Needed 2,000 times a year, this piece forms the roof, rear wall, step and floor of a meat fridge's chamber, which is washed often and sees salt and meat juice. From its front edge, inner floor and mid-plane, in millimetres, the surrounding shell's inner faces lie 704.5 up, 49.5 down and 519 back, and a machine bay cuts in from 289.5 back and up to 99.5; at least 48 of foam must fit all round, flat side walls stand 495 apart with 12 mm laps on the foam side, and a plastic strip slips 12 behind the front edge. The rear wall carries the evaporator (±161 across, 318 and 482 up), air duct (±235; 210 and 385) and an earth screw (−190; 210), and passes tubes through 48 × 12 openings (184; 337.5 and 462.5); the step carries a deck (±226, 252 back) and passes a 12 drain (16) and 20 conduit (−205), both 450.5 back, and the riser a 10 lead socket (−228, 80 up).

Salt and washing call for 304 stainless, passivated after welding. The foam supports it, so 0.5 mm will do.

Making the side walls separate turns this piece into a single strip with four folds, which a laser and a press brake can make without a drawing tool. Taking the foam off the given faces leaves a chamber 655 mm high and 470 mm deep, with a riser 240 mm back and a step 149 mm up; the foam is then 48.5 mm at the rear and 49 mm elsewhere.

The strip is 494 mm wide, 0.5 mm short of each side wall, so that it drops between them and their laps can be spot welded to its foam side. The front edge stays plain for the plastic strip.

Eleven 6 mm holes take closed M4 rivet nuts, since the sheet is too thin to tap and an open nut would let foam in.

CAD program (FreeCAD, mm):

```python
"""Liner, drawn where it stands in the cabinet: front edge at y = 30, inner floor at z = 140, mid-plane at x = 0; y runs back and z up."""

import FreeCAD as App
import Part
from FreeCAD import Vector

SKIN = 0.5
JACK_D = 10
NUT_HOLE = 6
HALF, SILL, TOP = 297.5, 90, 845
WALL = 50
BAY_Y, BAY_Z = 320, 239  # machine bay
INSIDE, FLOOR, ROOF = HALF - WALL, SILL + WALL, TOP - WALL
LINER_Y, REAR, STEP_Y, STEP_Z = 30, 500, BAY_Y - WALL, BAY_Z + WALL
CEILING_PORT = (-205, 480)
DUCT_HALF = 224
DUCT_TABS = (350, 525)
PASSES = 6
PASS_PITCH = 25
COIL_HOLE_X = 11
EVAPORATOR = (41, 7.5, 32, 0.5)
COIL_Y, EVAPORATOR_Z = REAR - 19.5, 540
END_PASS = (PASSES - 1) * PASS_PITCH / 2
SUCTION_X = 200
DRAIN_X = 16
DRAIN_D = 12
CONDUIT_D = 20
COIL_PORT = (48, 12, 5)
PORT_DEEP = 5
BOTH = (-1, 1)


def pack(fins):
    return (fins[0] - 1) * fins[1] + fins[3]


PORTS = [(SUCTION_X - 16, EVAPORATOR_Z + s * END_PASS) for s in BOTH]  # where the lines leave the foam
SCREWS = {
    "evaporator": [(s * (pack(EVAPORATOR) / 2 + COIL_HOLE_X), EVAPORATOR_Z + z) for s in BOTH for z in (-82, 82)],
    "earth": [(-190, 350)],
    "duct": [(s * (DUCT_HALF + 11), z) for s in BOTH for z in DUCT_TABS],
    "deck": [(s * 226, STEP_Y + 12) for s in BOTH],
}


def chamber(grow=0):
    return [(LINER_Y, ROOF + grow), (REAR + grow, ROOF + grow), (REAR + grow, STEP_Z - grow), (STEP_Y + grow, STEP_Z - grow),
            (STEP_Y + grow, FLOOR - grow), (LINER_Y, FLOOR - grow)]


def block(grow=0):
    """Solid chamber with its bends rounded, inside radius SKIN."""
    points = chamber(grow)
    outline = [Vector(SKIN - INSIDE, y, z) for y, z in points]
    profile = Part.Face(Part.makePolygon(outline + outline[:1]))
    body = profile.extrude(Vector(2 * (INSIDE - SKIN), 0, 0))
    radii = [SKIN + grow, SKIN + grow, 2 * SKIN - grow, SKIN + grow]
    for (y, z), radius in zip(points[1:5], radii):
        corner = Vector(0, y, z)
        bend = min(body.Edges, key=lambda e: e.CenterOfMass.distanceToPoint(corner))
        body = body.makeFillet(radius, [bend])
    return body


def drill(d, points, axis):
    return [Part.makeCylinder(d / 2, 2 * PORT_DEEP, p - axis * PORT_DEEP, axis) for p in points]


def coil_port(x, z):
    width, height, radius = COIL_PORT
    port = Part.makeBox(width, 2 * PORT_DEEP, height, Vector(x - width / 2, REAR - PORT_DEEP, z - height / 2))
    return port.makeFillet(radius, [e for e in port.Edges if e.BoundBox.YLength > PORT_DEEP])


ports = [coil_port(x, z) for x, z in PORTS]

BACK, UP = Vector(0, 1, 0), Vector(0, 0, 1)
rear_screws = SCREWS["evaporator"] + SCREWS["earth"] + SCREWS["duct"]

holes = (
    drill(DRAIN_D, [Vector(DRAIN_X, COIL_Y, STEP_Z)], UP)
    + drill(CONDUIT_D, [Vector(CEILING_PORT[0], COIL_Y, STEP_Z)], UP)
    + drill(JACK_D, [Vector(-228, STEP_Y, 220)], BACK)
    + ports
    + drill(NUT_HOLE, [Vector(x, REAR, z) for x, z in rear_screws], BACK)
    + drill(NUT_HOLE, [Vector(x, y, STEP_Z) for x, y in SCREWS["deck"]], UP)
)

liner = block(SKIN).cut(block()).cut(holes)

result = liner
Part.show(result)
```
